Design the sheet for a servo motor's rotor core. The core is 28 mm long, sits on the shaft and carries ten magnets, with north and south in turn.

Interfaces, all about the shaft axis:
- Shaft: a straight knurl, 15.04 mm across, onto which the sheets are pressed.
- Magnets: arcs of 31 degrees, one every 36 degrees, with an inner radius of 12.33 mm. They are glued, with about 0.03 mm for the glue, and need to be held in place around the core while it cures.
- Assembly: the sheets must be lined up on two pins before pressing.

The core passes 1.33 N m at peak, at up to 3,200 rpm. Each pole carries 0.175 mWb, half of it turning each way through the core. At 20,000 motors a year and 56 sheets each, that makes 1.12 million sheets.

More than a million a year means a stamping, in 0.5 mm M400-50A; 56 sheets give the 28 mm.

The outside is 24.6 mm, which leaves the 0.03 mm glue gap under the magnets. Ten ribs, 0.9 mm wide and 0.6 high, stand between the magnets. The gap there is 5 degrees, or 1.08 mm at the magnets' inner radius, so each side has about 0.09 mm of play. The ribs set the spacing without a separate jig, and they are low beside the magnets, so little flux leaks through them.

The 15 mm bore bites on the 15.04 knurl. Each sheet passes only 1.33/56 = 0.024 N m.

Two 1.5 mm pin holes lie on a 10 mm radius, under the middle of two opposite magnets. The flux divides there, so little runs across them. Even at a hole's full width, 3.3 mm of iron would see only 0.0875 mWb/(3.3 × 28) = 0.95 T.

The model, in build123d:

```python
"""Rotor lamination."""

from build123d import *

SHEET = 0.5
CORE_BORE = 15
CORE_D = 24.6
POLES = 10
CORE_RIB_W, CORE_RIB_H, CORE_RIB_R = 0.9, 0.6, 0.25
CORE_PIN_D, CORE_PIN_AT = 1.5, 10  # stacking holes


def rotor_rim():
    """The core's outline: seats for the magnets between ten locating ribs."""
    with BuildSketch() as rim:
        Circle(CORE_D / 2)
        with PolarLocations(CORE_D / 2, POLES, 180 / POLES):
            RectangleRounded(2 * CORE_RIB_H, CORE_RIB_W, CORE_RIB_R)
    return rim.sketch


with BuildPart() as lamination:
    extrude(rotor_rim(), amount=SHEET)
    Hole(CORE_BORE / 2)
    with PolarLocations(CORE_PIN_AT, 2):
        Hole(CORE_PIN_D / 2)

result = lamination.part
```
